Two joints of a welding robot each need a shaft that carries a servo motor's torque, 14.7 N m at peak, into a reducer; that makes 1,000 a year. Measured from the shoulder on the motor's shaft, the shaft end is 19 mm in diameter and 36 mm long, with a key 6 mm wide from 2.5 to 27.5 mm and an M6 thread in its end, and the reducer's internal spline, module 1 with 18 teeth, lies from 79 to 98 mm. The motor is pushed home blind and may stand 0.04 mm off the reducer's axis; the shaft runs in oil at up to 4,000 rpm, in a room 58 mm across up to the reducer.

The shaft is fast on the motor and has no bearing of its own, so the spline must forgive the offset. A backlash of 0.1 mm leaves 0.05 mm at each flank, so the teeth can stand nearly that far off centre, and a 2.5 mm cone on their tips finds the bore in a blind push.

It is turned from 42CrMo4, then hobbed and hardened. The 15 mm stem is thinner than the teeth's roots, so the hob runs out freely. With its 6.6 mm bore it sees about 23 MPa at peak torque.

The 32 mm hub has a 38 mm deep bore, 2 mm more than the motor's shaft end, so it seats on the shoulder. A long M6 screw through the shaft draws it there. The keyway is blind, 28 mm long, and a cross hole of 8 mm at its end gives the slotting tool room for chips.

CAD program (build123d, mm):

```python
"""Input shaft."""

import math
from types import SimpleNamespace as Sizes
from build123d import *

X, Y, Z, ZERO = Vector(1, 0, 0), Vector(0, 1, 0), Vector(0, 0, 1), Vector(0, 0, 0)
UP = (Align.CENTER, Align.CENTER, Align.MIN)
CLEAR = {3: 3.4, 4: 4.5, 5: 5.5, 6: 6.6, 8: 9, 10: 11, 12: 13.5, 16: 17.5}
KEYS = {"Motor key": (6, 25), "Wheel key": (6, 20)}  # DIN 6885 A: width, length
MAIN_MOTOR = Sizes(square=100, flange=12, pcd=115, m=8, pilot=95, pilot_l=3, shaft=19, shaft_l=40, body=135, cap=83, length=178, socket=72, journal=25, bearing=47)
SPLINE = Sizes(module=1, teeth=18, length=18, stem=15, lead=2.5, backlash=0.1, floating_backlash=0.05)


def polar(r, angle, z=0):
    return Vector(r * math.cos(math.radians(angle)), r * math.sin(math.radians(angle)), z)


def facing(at, way, across=None):
    """The plane at a point that looks along way."""
    way = Vector(way).normalized()
    across = Vector(across) if across is not None else Y if abs(way.X) > 0.9 else X
    return Plane(Vector(at), x_dir=across - way * across.dot(way), z_dir=way)


def aim(at, way, across=None):
    return Location(facing(at, way, across))


def rod(at, way, d, length, mode=Mode.ADD):
    with Locations(*[aim(p, way) for p in (at if isinstance(at, list) else [at])]):
        Cylinder(d / 2, length, align=UP, mode=mode)


def drill(at, way, d, depth):
    rod(at, way, d, depth, Mode.SUBTRACT)


def turn(profile, at=ZERO, way=Z, mode=Mode.ADD):
    """Revolves a profile of (radius, distance along way)."""
    plane = facing(at, way)
    with BuildSketch(Plane(plane.origin, x_dir=plane.x_dir, z_dir=-plane.y_dir)) as half:
        Polygon(*profile, align=None)
    revolve(half.sketch, Axis(plane.origin, plane.z_dir), mode=mode)


def seat(at, way, d, depth, lead=0.6):
    """A locating bore with its lead-in."""
    turn([(0, 0), (d / 2 + lead, 0), (d / 2, lead), (d / 2, depth), (0, depth)], at, way, Mode.SUBTRACT)


def block(x, y, z, mode=Mode.ADD):
    with Locations((sum(x) / 2, sum(y) / 2, sum(z) / 2)):
        Box(abs(x[1] - x[0]), abs(y[1] - y[0]), abs(z[1] - z[0]), mode=mode)


def keyway_top(shaft, key):
    return shaft / 2 + KEYS[key][0] / 2 - 0.2


def keyway(shaft, key, z0, z1):
    block((0, keyway_top(shaft, key)), (-KEYS[key][0] / 2, KEYS[key][0] / 2), (z0, z1), Mode.SUBTRACT)


def tooth_flank(module, teeth, backlash, tip=1.0, root=1.25):
    """(radius, half the tooth's angle) up a 20 degree involute flank."""
    pitch, pressure = module * teeth / 2, math.radians(20)
    base, low, high = pitch * math.cos(pressure), pitch - root * module, pitch + tip * module
    involute = lambda r: math.tan(a := math.acos(min(base / r, 1))) - a
    start = max(base, low)
    radii = [low] * (low < base) + [start + (high - start) * (k / 4) ** 1.5 for k in range(5)]
    return [(r, math.degrees((math.pi * module / 2 - backlash) / (2 * pitch) + involute(pitch) - involute(r))) for r in radii]


def gear_outline(module, teeth, backlash, z=0, tip=1.0, root=1.25):
    flank, step = tooth_flank(module, teeth, backlash, tip, root), 360 / teeth
    edges = []
    for k in range(teeth):
        rising, falling = ([polar(r, k * step + s * a, z) for r, a in flank] for s in (-1, 1))
        for side in (rising, falling):
            edges += [Edge.make_line(*side[:2])] * (len(side) > 5) + [Edge.make_spline(side[-5:])]
        edges.append(Edge.make_three_point_arc(rising[-1], polar(flank[-1][0], k * step, z), falling[-1]))
        edges.append(Edge.make_three_point_arc(falling[0], polar(flank[0][0], (k + 0.5) * step, z), polar(flank[0][0], (k + 1) * step - flank[0][1], z)))
    return Face(Wire(edges))


SPLINE_TIP = SPLINE.module * (SPLINE.teeth + 2) / 2


def spline_teeth(end, sense, backlash):
    """The teeth on a shaft along z, from its end onward, with their lead-in."""
    with BuildPart() as teeth:
        extrude(gear_outline(SPLINE.module, SPLINE.teeth, backlash, end), amount=SPLINE.length, dir=Z * sense)
        turn([(SPLINE_TIP - SPLINE.lead, 0), (SPLINE_TIP + 1, 0), (SPLINE_TIP + 1, SPLINE.lead + 1)], Z * end, Z * sense, Mode.SUBTRACT)
    return teeth.part


INPUT_SHAFT = Sizes(hub=32, hub_l=46, cone=6, length=98, bore_l=38, keyway_l=28, chip_hole=8)

hub, stem, neck = INPUT_SHAFT.hub / 2, SPLINE.stem / 2, INPUT_SHAFT.hub_l + INPUT_SHAFT.cone
with BuildPart() as shaft:
    turn([(0, 0), (hub - 0.5, 0), (hub, 0.5), (hub, INPUT_SHAFT.hub_l), (SPLINE_TIP, neck), (stem, neck), (stem, INPUT_SHAFT.length), (0, INPUT_SHAFT.length)])
    add(spline_teeth(INPUT_SHAFT.length, -1, SPLINE.backlash))
    seat(ZERO, Z, MAIN_MOTOR.shaft, INPUT_SHAFT.bore_l)
    drill(ZERO, Z, CLEAR[6], INPUT_SHAFT.length)  # draw screw
    keyway(MAIN_MOTOR.shaft, "Motor key", 0, INPUT_SHAFT.keyway_l)
    drill(Z * (INPUT_SHAFT.keyway_l + 2), X, INPUT_SHAFT.chip_hole, hub)  # chip room at the end of the keyway

result = shaft.part
```
